- Hand-held outer tube of a dispenser pump; it is lifted 51 mm and pressed down, and carries the dose stop. Heights count from its lower end.
- Top: a cap with a female M31 × 1 thread, from 97.2 to its ceiling at 110.2 mm.
- Foot: a clip-on ring with a 29.56 mm mouth and a groove 0.45 mm deeper.
- Inside: a fixed 26 mm ring passes through, and a dose slider surrounds the pump.
- The slider's 6 mm stud points outward, 8.7 mm up at 10 mL, and moves 5.1 mm per mL up to 1 mL. It is put in from below.
- Outside, a pointer on the stud, clamped against the tube by a knob, has V-teeth 0.4 mm deep at 1.02 mm pitch, 9.8 mm wide. They must hold 30 N lengthwise.
- The setting should also be readable from the front, 135° round from the stud.
- Splashes, 121 °C autoclave; 20,000 a year.

This is a long tube with a scale, a rack and a slot, so it is moulded in PP. A split mould forms thread, window, marks and notches, and a long core draws out of the top. The bore therefore widens upward by 0.5° from 26.4 mm, which also clears the 26 mm ring. The outside grows from 29.4 to 31 mm, where the cap screws on. The wall is about 1.5 mm.

The stud's slot is open at the foot, because the slider enters from below. It widens from 6.3 mm at the top to 7.3 mm at the foot, for the draft of a blade in the mould that draws out at the foot. V-notches on both sides of it match the pointer's teeth, one per 0.2 mL. Some ten teeth share 30 N over about 27 mm² of root where the slot is widest, about 1 MPa.

A 0.45 mm bead round the foot takes the clip-on ring, which also closes the slot's open end.

A window, 3 × 44.5 mm, shows the slider from the front, with a tick per millilitre. It reads down to about 1.5 mL; the full scale of 0.2 mL marks stands beside the pointer. All marks are 0.25 mm deep and need no printing. The dose falls as the slider rises, so with plain marks neither scale would tell which dose is set. Figures 2.5 mm high and 0.25 mm deep therefore stand at them: 10 to 1, from the foot up, at the long marks beside the pointer, and 9 to 2 at the window's ticks. Their straight strokes are 0.4 mm wide, like the marks, and the same mould halves form them.

CAD program (FreeCAD, mm):

```python
"""Sleeve. The window faces -Y; the knob's slot is open at the foot, and a toothed rail lies on both sides of it."""

import FreeCAD as App
import Part
from FreeCAD import Vector
from math import pi, radians, tan

DRAFT = tan(radians(0.5))  # least draft, mm per mm
BORE = 15.8
DOSE, LEAST_DOSE, DIVISIONS = 10, 1, 5
STROKE = round(DOSE * 1000 / (pi / 4 * BORE**2), 1)
PER_ML = STROKE / DOSE
SETTING = (DOSE - LEAST_DOSE) * PER_ML
BASE_Z = 173
BASE_T = 1.3
BEAD = 0.45
SLEEVE_Z, SLEEVE_TOP, SLEEVE_D, SLEEVE_TOP_D, SLEEVE_WALL = BASE_Z + BASE_T, 284.5, 29.4, 31, 1.5
WINDOW_Z, WINDOW_L, WINDOW_W, WINDOW_TICKS = 204, 44.5, 3, 8
TICK_W, TICK_DEPTH = 0.4, 0.25
FIGURE_H, FIGURE_W, FIGURE_GAP = 2.5, 1.5, 0.5
FIGURES = ["ABCDEF", "BC", "ABDEG", "ABCDG", "BCFG", "ACDFG", "ACDEFG", "ABC", "ABCDEFG", "ABCDFG"]  # strokes of 0 to 9, lettered as on a seven-segment display
KNOB_SIDE = 45
STUD_Z = 183
STUD_D = 6
SLOT_W = 6.3
SCALE_X = 4.6
TOOTH_H, TOOTH_PITCH, TEETH_EACH_WAY, RAIL_EDGE, OVERTRAVEL = 0.4, PER_ML / DIVISIONS, 5, 5.4, 0.2
STEPS = (DOSE - LEAST_DOSE) * DIVISIONS
SLEEVE_R = SLEEVE_D / 2 + (STUD_Z - SLEEVE_Z) * DRAFT  # at the stud


def profile(points):
    """A closed outline in the XZ plane."""
    corners = [Vector(x, 0, z) for x, z in points]
    return Part.Face(Part.makePolygon(corners + corners[:1]))


def turned(points):
    """A closed outline revolved round Z."""
    return profile(points).revolve(Vector(0, 0, 0), Vector(0, 0, 1), 360)


def sleeve_skin(depth=0.0):
    """The sleeve's outside, less a depth."""
    r, top_r, height, neck = SLEEVE_D / 2 - depth, SLEEVE_TOP_D / 2 - depth, SLEEVE_TOP - SLEEVE_Z, (SLEEVE_TOP_D - SLEEVE_D) / 2 / DRAFT
    return turned([(0, 0), (r, 0), (top_r, neck), (top_r, height), (0, height)])


def rail_teeth(steps):
    """V-teeth round the sleeve's skin, for the pointer and so many steps of its travel."""
    outline, flank = [], TOOTH_PITCH / 2 - 0.03
    for k in range(-TEETH_EACH_WAY, steps + TEETH_EACH_WAY + 1):
        r, z = SLEEVE_R + k * TOOTH_PITCH * DRAFT, k * TOOTH_PITCH
        outline += [(r + 0.03, z - flank), (r - TOOTH_H, z - 0.05), (r - TOOTH_H, z + 0.05), (r + 0.03, z + flank)]
    return turned([*outline, (SLEEVE_R + 1, outline[-1][1]), (SLEEVE_R + 1, outline[0][1])])


def knob_slot():
    top, half = STUD_Z - SLEEVE_Z + SETTING + OVERTRAVEL + STUD_D / 2, SLOT_W / 2
    outline = profile([(-half - top * DRAFT, 0), (half + top * DRAFT, 0), (half, top), (-half, top)])
    slot = outline.extrude(Vector(0, SLEEVE_D / 2 + 3, 0))
    corners = [e for e in slot.Edges if e.CenterOfMass.z > top - 0.01 and e.BoundBox.YLength > 1]
    slot = slot.makeFillet(STUD_D / 2, corners)
    return slot.rotated(Vector(0, 0, 0), Vector(0, 0, 1), KNOB_SIDE - 90)


def window():
    half, middle, reach = WINDOW_W / 2, WINDOW_Z - SLEEVE_Z, (WINDOW_L - WINDOW_W) / 2
    low, high = middle - reach, middle + reach
    outline = Part.Wire([
        Part.LineSegment(Vector(half, 0, low), Vector(half, 0, high)).toShape(),
        Part.Arc(Vector(half, 0, high), Vector(0, 0, high + half), Vector(-half, 0, high)).toShape(),
        Part.LineSegment(Vector(-half, 0, high), Vector(-half, 0, low)).toShape(),
        Part.Arc(Vector(-half, 0, low), Vector(0, 0, low - half), Vector(half, 0, low)).toShape(),
    ])
    return Part.Face(outline).extrude(Vector(0, -SLEEVE_D, 0))


def figures(dose, x, z):
    """A dose in figures on the front, from x to the right and centred on height z."""
    side, middle = FIGURE_W - TICK_W, (FIGURE_H - TICK_W) / 2
    level, upright = (FIGURE_W, TICK_W), (TICK_W, middle + TICK_W)
    strokes = {"A": (0, FIGURE_H - TICK_W, *level), "B": (side, middle, *upright), "C": (side, 0, *upright), "D": (0, 0, *level),
               "E": (0, 0, *upright), "F": (0, middle, *upright), "G": (0, middle, *level)}
    solids = []
    for place, digit in enumerate(str(dose)):
        corner = Vector(x + place * (FIGURE_W + FIGURE_GAP), -SLEEVE_D / 2 - 5, z - FIGURE_H / 2)
        boxes = []
        for letter in FIGURES[int(digit)]:
            right, up, width, tall = strokes[letter]
            boxes.append(Part.makeBox(width, 10, tall, corner + Vector(right, 0, up)))
        solids += boxes[0].fuse(boxes[1:]).removeSplitter().Solids
    return solids


r, height, full = SLEEVE_D / 2, SLEEVE_TOP - SLEEVE_Z, STUD_Z - SLEEVE_Z

marks = []
for k in range(WINDOW_TICKS):
    z = full + (k + 1) * PER_ML - TICK_W / 2
    marks.append(Part.makeBox(2.2, 10, TICK_W, Vector(WINDOW_W / 2 + 0.3, -r - 5, z)))
    marks += figures(DOSE - k - 1, WINDOW_W / 2 + 3, z + TICK_W / 2)
for k in range(STEPS + 1):  # 0.2 mL divisions beside the pointer
    length = 2 if k % DIVISIONS else 4
    z = full + k * TOOTH_PITCH - TICK_W / 2
    marks.append(Part.makeBox(length, 10, TICK_W, Vector(SCALE_X - length, r - 5, z)))
    if k % DIVISIONS == 0:  # figures at the long marks, turned to the far side
        for figure in figures(DOSE - k // DIVISIONS, length + 0.5 - SCALE_X, z + TICK_W / 2):
            marks.append(figure.rotated(Vector(0, 0, 0), Vector(0, 0, 1), 180))
ticks = Part.makeCompound(marks).cut(sleeve_skin(TICK_DEPTH))

rail = rail_teeth(STEPS).translated(Vector(0, 0, full))
rail = rail.common(Part.makeBox(r, r, height, Vector(RAIL_EDGE, RAIL_EDGE, 0)))

bead = turned([(r - 1, 0), (r, 0), (r + BEAD, 0.6), (r + BEAD, 0.85), (r - 0.1, 1.3), (r - 1, 1.3)])
sleeve = sleeve_skin().fuse(bead).removeSplitter()
sleeve = sleeve.cut(Part.makeCone(r - SLEEVE_WALL, r - SLEEVE_WALL + height * DRAFT, height))
sleeve = sleeve.cut(window())
sleeve = sleeve.cut(knob_slot()).cut(ticks).cut(rail)

result = sleeve.removeSplitter()
Part.show(result)
```
